Four of these hold a robot's cabinet above its base. A laser scanner between them looks out all round, so each should hide little of its view.
- Datum: top face of the base plate. The plate is 6 mm thick; the cabinet's floor, 2 mm thick, has its underside 160 mm up.
- Both have a 5.5 mm hole on the post's axis, for M5 × 16 screws from below and above.
- The two rear posts also hold a panel by M4 screws 20 and 75 mm up. Its bosses bear on the post's rear face, 10 mm behind the axis.
- Load on each: 100 N along the axis, and 5 N sideways at the top when the robot brakes.
- Indoors, with traces of peroxide fog.
- 80 a year.

A stock 20 × 20 slot profile in aluminium needs only a saw cut at 160 mm and two tapped ends.

The slot earns its place at the rear: nuts slide in and take the panel's M4 screws at any height, so no cross holes are drilled. All four posts can then be the same piece.

The core bore is tapped M5, 16 mm deep, at both ends. The upper screw reaches 14 mm in and the lower one 10, so neither bottoms.

Strength leaves plenty of room. With 5 N at the top, the foot sees 5 × 160 = 800 N mm. Even if only the 7.8 mm square core round the thread carried it, the stress would be about 11 MPa. The 20 mm width is therefore set by the thread and the slots, and it still hides only a narrow strip of the scanner's view.

The part in FreeCAD (millimetres):

```python
"""Post."""

import math

import FreeCAD as App
import Part
from FreeCAD import Vector

POST, POST_L, POST_SLOT, POST_CORE, POST_TAP = 20, 160, 6.2, 4.2, 16  # 20 x 20 profile, slot 6


def post_section():
    """The 20 x 20 slot profile."""
    face, lip, pocket, core = POST / 2, POST / 2 - 1.8, 5.5, 3.9
    radius = 1.5
    flat = face - radius
    middle = flat + radius * math.cos(math.radians(45))

    # One slot and the rounded corner after it, repeated on the four sides
    slot = Part.makePolygon([Vector(x, y, 0) for x, y in (
        (face, -POST_SLOT / 2), (lip, -POST_SLOT / 2), (lip, -pocket), (pocket + 1.1, -pocket), (core, 1.1 - core),
        (core, core - 1.1), (pocket + 1.1, pocket), (lip, pocket), (lip, POST_SLOT / 2), (face, POST_SLOT / 2),
        (face, flat))])
    corner = Part.Arc(Vector(face, flat, 0), Vector(middle, middle, 0), Vector(flat, face, 0)).toShape()
    side = Part.makeLine(Vector(flat, face, 0), Vector(POST_SLOT / 2, face, 0))
    quarter = slot.Edges + [corner, side]
    outline = Part.Wire([edge.rotated(Vector(0, 0, 0), Vector(0, 0, 1), 90 * i) for i in range(4) for edge in quarter])

    bore = Part.Wire(Part.makeCircle(POST_CORE / 2))
    return Part.Face(outline).cut(Part.Face(bore)).Faces[0]


post = post_section().extrude(Vector(0, 0, POST_L))
post = post.cut(Part.makeCylinder(2.5, POST_TAP))
post = post.cut(Part.makeCylinder(2.5, POST_TAP, Vector(0, 0, POST_L - POST_TAP)))

result = post
Part.show(result)
```
